The top of a welded vacuum valve body needs a flange that takes a removable lid. Heights are from its underside.
- The body tube is 41.3 mm outside and 38 mm inside. Its end stops at 1.5 mm, and it is welded from inside.
- The lid is 56.4 mm across, held by four M4 screws on a 49.5 mm circle at 45 degrees to the side ports. They reach 5 mm into the flange, whose top is at 6.5 mm.
- A clamped ring, 42.9 mm across, must be centred, with its underside at 5.25 mm.
- Under that ring sits a metal C-ring, 37 mm inside, 39.8 mm outside and 1.6 mm high, to be squeezed to 1.3 mm.
- A bellows 31.5 mm across is lowered through the middle.
- The screws pull 13 kN in all.
- 300 a year, baked at 200 °C.

The C-ring's squeeze decides this part. I sink a 40.2 mm recess 1.3 mm below the face that the clamped ring sits on, so its depth alone sets the 19% squeeze, however hard the screws are pulled. The 43 mm register above it is cut in the same chucking, so seal and ring share one centre.

The flange is turned from 304L, which welds cleanly to the body. A socket of 41.55 mm takes the unmachined tube. The 34 mm bore leaves a 2 mm step inside the tube for the weld, and 2.45 mm of metal separates the socket from the seal recess.

The M4 holes go right through, so taps and washing water can run out. They clear the register by 1.25 mm, and its lead-in by 0.85 mm. The bore passes the bellows with 1.25 mm a side, and a funnel opening to 36 mm leads it in. Drilling and tapping are done before welding.

The part in CadQuery (millimetres):

```python
"""Body flange."""

import cadquery as cq

EDGE = 0.2
LEAD_IN = 0.4
SHELL_D = 41.3
SHELL_PLAY = 0.25  # on the diameter, where the socket takes the unmachined tube
FLANGE_D = 56.4
FLANGE_T = 6.5
SEAM = 0.3
SHELL_SOCKET = 1.5
FLANGE_BORE, FUNNEL_W, FUNNEL_H = 34, 1, 1.7  # the funnel leads the bellows in
REGISTER_D, REGISTER_DEPTH = 43, 1.25  # centres the clamped ring
SEAL_WALL, SEAL_DEPTH = 40.2, 1.3  # the C-ring's recess, whose depth alone sets the squeeze
BOLTS, BOLT_PCD, BOLT_ANGLE = 4, 49.5, 45
BOLT_D = 4

floor = FLANGE_T - REGISTER_DEPTH
funnel = cq.Solid.makeCone(
    FLANGE_BORE / 2,
    FLANGE_BORE / 2 + FUNNEL_W,
    FUNNEL_H,
    pnt=cq.Vector(0, 0, floor - SEAL_DEPTH - FUNNEL_H),
)

flange = (
    cq.Workplane("XY")
    .circle(FLANGE_D / 2)
    .extrude(FLANGE_T)
    .faces("<Z").edges().chamfer(EDGE)
    .faces(">Z").edges().chamfer(SEAM)
    .faces(">Z").workplane().hole(FLANGE_BORE)
    .faces("<Z").workplane().circle((SHELL_D + SHELL_PLAY) / 2).cutBlind(-SHELL_SOCKET)
    .faces(">Z").workplane().circle(REGISTER_D / 2).cutBlind(-REGISTER_DEPTH)
    .faces(">Z").edges(cq.selectors.RadiusNthSelector(0)).chamfer(LEAD_IN)
    .faces(">Z").workplane(offset=-REGISTER_DEPTH).circle(SEAL_WALL / 2).cutBlind(-SEAL_DEPTH)
    .cut(cq.Workplane(obj=funnel))
    .faces(">Z").workplane()
    .polarArray(BOLT_PCD / 2, BOLT_ANGLE, 360, BOLTS)
    .hole(BOLT_D)
)

result = flange
```
